Steering cam for a pool cleaner, turning slowly on a fixed 6 mm shaft in pool water.

A 9 mm roller, 8.3 mm wide, follows it. With its axis 42 mm from the shaft the cleaner runs straight. When the roller is let in by 3.85 mm its carrier lands on a stop, and the left wheels reverse. Springs press it inward with 50 N when out and 35 N when in; a stalled wheel can add 60 N when out.

One degree of cam is about 45 mm of travel. We want three straight runs of about 4 m, parted by three reversals of unlike length. The change into reverse has to be sudden, or gear teeth grind on each other.

Measured inboard from the roller's middle, the driving pinion (11 teeth, module 1.2) ends at 17.7 mm and its gear's face is at 24.5 mm. Outboard, a wall stands at 9 mm. The roller's fork, 9.2 mm wide inside, straddles the track. A second 6 mm shaft, loose in its bearers and 27.6 mm from ours, ends 4.6 mm inboard of the roller's middle, and the cam has to keep it from sliding out. Yearly need: 60,000.

The roller's place sets the lobes at 37.5 mm radius. Notches are 4.5 mm deep, 0.65 mm more than the stroke, so the carrier rests on its stop and not on the cam.

Between notches the lobes span 83° to 89°, or 3.7 to 4.0 m, and the ramps add a little. Notch floors of 5°, 11° and 17° make the reversals differ. The way in is a steep 6° ramp, and the way out a gentle 17°, to spare the gears.

For the sudden change, the spline on the pinion has 5° of lost motion, to which its fit adds 1.7° and the gears' backlash about 1°, or 7.7° in all. Just past a notch's edge the springs push the cam ahead by all of that. The roller needs 8.1° of cam to fall its 3.85 mm, so it drops all but the last 0.3 mm at once. That last bit follows at the cam's own pace, with the reversing teeth already about 1.5 mm deep in mesh, so they don't grind. That is only just enough, so neither play may be tightened.

It is moulded in acetal, which slides on steel in water. The track is 8 mm wide, on a 2.5 mm rim and web. The web lies at the inboard face, 0.6 mm from the loose shaft's end, and keeps that shaft in. A long hub reaches over the pinion and runs out to just short of the wall, which keeps the cam in place.

CAD program (CadQuery, mm):

```python
"""Cam. z = 0 is the face of the rim that looks toward the gears, 4 mm inboard of the roller's middle, and z runs outboard; the driving pinion is its spline.

Sizes named *_X are measured from the cleaner's middle, 94 mm inboard of the roller's.

The spline has lost motion: at a notch's edge the springs throw the cam ahead, so the left wheels' drive snaps into reverse and the gears take no load from the fall."""

import math
import cadquery as cq

WALL = 2.5
DRAFT = 0.6
LEAD_IN = 0.5
MODULE = 1.2
SHIFT = 0.3
SMALL_TEETH = 11
STAGES = 6
GEAR_HUB_R = 5.6
STACK_X = 34.5
STACK_PITCH = 6
DISC_W = 5
STAGE_L = 11.8
SHAFT_D = 6
GEAR_BORE_R = (SHAFT_D + 0.25) / 2
SLIDE_X = -94
CAM_R, CAM_W, CAM_HUB_R, CAM_DROP = 37.5, 8, 10.2, 4.5  # in a notch the roller hangs clear of the floor
CAM_FALL, CAM_RISE, CAM_FLOORS = 6, 17, (5, 11, 17)  # degrees of each notch's two ramps, and of the three floors
CAM_FREE = 5  # degrees by which the cam can run ahead on its spline, beyond the play of the fit
SIDE_IN_X = 102.6


def polar(r, degrees, centre=(0, 0)):
    return centre[0] + r * math.cos(math.radians(degrees)), centre[1] + r * math.sin(math.radians(degrees))


def wall(start, via, end):
    """A function that tells how far a point lies inside the wall, and the direction inward."""
    if via is None:
        inward = cq.Vector(0, 0, 1).cross(end - start).normalized()
        return lambda p: ((p - start).dot(inward), inward)
    arc = cq.Edge.makeThreePointArc(start, via, end)
    centre, r = arc.arcCenter(), arc.radius()
    side = math.copysign(1, (via - start).cross(end - via).z)
    return lambda p: (side * (r - (p - centre).Length), (p - centre).normalized() * -side)


def corner(p, before, after, inset):
    """The point near p that lies inside both walls by the inset."""
    for _ in range(6):
        (a, m), (b, n) = before(p), after(p)
        a, b, det = inset - a, inset - b, m.cross(n).z
        p = p + cq.Vector((a * n.y - b * m.y) / det, (b * m.x - a * n.x) / det, 0)
    return p


def loop(points, z, inset=0.0):
    """A closed wire, anticlockwise through (x, y); ("via", x, y) lies on an arc. The inset moves every wall inward."""
    spot = lambda k: cq.Vector(*points[k % len(points)][-2:])
    spans = []
    for k, p in enumerate(points):
        if p[0] != "via":
            bent = points[(k + 1) % len(points)][0] == "via"
            spans.append((spot(k), spot(k + 1) if bent else None, spot(k + 2 if bent else k + 1)))
    walls = [wall(*span) for span in spans]
    up = cq.Vector(0, 0, z)
    corners = [corner(span[0], walls[k - 1], walls[k], inset) + up for k, span in enumerate(spans)]
    edges = []
    for k, (_, via, _) in enumerate(spans):
        start, end = corners[k], corners[(k + 1) % len(corners)]
        if via is None:
            edges.append(cq.Edge.makeLine(start, end))
        else:
            depth, inward = walls[k](via)
            edges.append(cq.Edge.makeThreePointArc(start, via + inward * (inset - depth) + up, end))
    return cq.Wire.assembleEdges(edges)


def prism(points, start, end, draft=DRAFT):
    """The outline drawn from start to end; its walls lean in by the draft on the way."""
    inset = abs(end - start) * math.tan(math.radians(draft))
    return cq.Workplane(obj=cq.Solid.makeLoft([loop(points, start), loop(points, end, inset)], True))


def round_prism(r, start, end, draft=DRAFT):
    """A disc drawn from start to end; its wall leans in by the draft on the way."""
    height = abs(end - start)
    tip_r = r - height * math.tan(math.radians(draft))
    return cq.Workplane(obj=cq.Solid.makeCone(r, tip_r, height, cq.Vector(0, 0, start), cq.Vector(0, 0, end - start)))


def gear(module, teeth, shift=0.0, top=1.0, root=1.25, backlash=0.16, grow=0.0):
    """Involute teeth of 20 degrees, the first on +x, with rounded roots; grow moves the whole outline outward."""
    pitch, angle = module * teeth / 2, math.radians(20)
    base, tip_r, root_r = pitch * math.cos(angle), pitch + module * (top + shift) + grow, pitch - module * (root - shift) + grow
    thick = module * (math.pi / 2 + 2 * shift * math.tan(angle)) - backlash / 2 + 2 * grow / math.cos(angle)

    def flank(r):
        roll = math.acos(min(base / r, 1))
        return math.degrees(thick / 2 / pitch + math.tan(angle) - angle - math.tan(roll) + roll)

    points = []
    foot_r = root_r + module / 5
    low_r = base if base > foot_r + module / 3 else foot_r
    for k in range(teeth):
        on = lambda r, side: polar(r, 360 * k / teeth + side * flank(r))
        half = lambda side: [on(r, side) for r in sorted({foot_r, low_r})] + [("via", *on((low_r + tip_r) / 2, side)), on(tip_r, side)]
        points += half(-1) + half(1)[::-1] + [("via", *polar(root_r, 360 * (k + 0.5) / teeth))]
    return points


def small_gear(teeth, grow=0.0):
    return gear(MODULE, teeth, SHIFT, top=0.8, backlash=0.24, grow=grow)


def lead_in(r, mouth, floor):
    """The chamfer at the mouth of a bore."""
    return round_prism(r, mouth, mouth + math.copysign(3 * LEAD_IN, floor - mouth), 45)


def gear_bore(start, end):
    """A running fit on a steel shaft, with a lead-in at both ends."""
    bore = cq.Workplane("XY", origin=(0, 0, start)).circle(GEAR_BORE_R).extrude(end - start)
    for span in ((start, end), (end, start)):
        bore = bore.union(lead_in(GEAR_BORE_R + LEAD_IN, *span))
    return bore


def cam_track(inset=0.0):
    """Three lobes, on which the cleaner runs straight, and three notches of unlike length, in which it turns."""
    high, low, points = CAM_R - inset, CAM_R - CAM_DROP - inset, []
    for k, floor in enumerate(CAM_FLOORS):
        middle = 120 * k + 60
        start, end = middle - floor / 2 - inset, middle + floor / 2 + inset / 2
        points += [polar(high, start - CAM_FALL), polar(low, start), ("via", *polar(low, middle)), polar(low, end),
                   ("via", *polar((low + high) / 2, end + CAM_RISE / 2)), polar(high, end + CAM_RISE), ("via", *polar(high, middle + 60))]
    return points


lost = math.radians(CAM_FREE) * MODULE * SMALL_TEETH / 2
spline = gear(MODULE, SMALL_TEETH, SHIFT, top=0.8, root=0.5, backlash=0.24 - 2 * lost, grow=0.16)
face = -SLIDE_X - CAM_W / 2
floor, end = STACK_X + (STAGES - 1) * STACK_PITCH + STAGE_L + 0.1 - face, SIDE_IN_X + 0.1 - face
mouth = floor - STAGE_L + DISC_W + 0.5  # the pinion seats on the floor, and the gate on the mouth stands clear of the gear

pocket = prism(cam_track(WALL), CAM_W, WALL).cut(round_prism(GEAR_HUB_R, CAM_W, WALL, -DRAFT))
cam = (
    prism(cam_track(), 0, CAM_W)
    .cut(pocket)
    .union(round_prism(CAM_HUB_R, 0, mouth))
    .union(round_prism(GEAR_HUB_R, CAM_W, end))
    .cut(prism(spline, mouth, floor).rotate((0, 0, 0), (0, 0, 1), CAM_FREE / 2))
    .cut(prism(small_gear(SMALL_TEETH, -0.1), mouth, 0))
    .cut(gear_bore(0, end))
)

result = cam
```
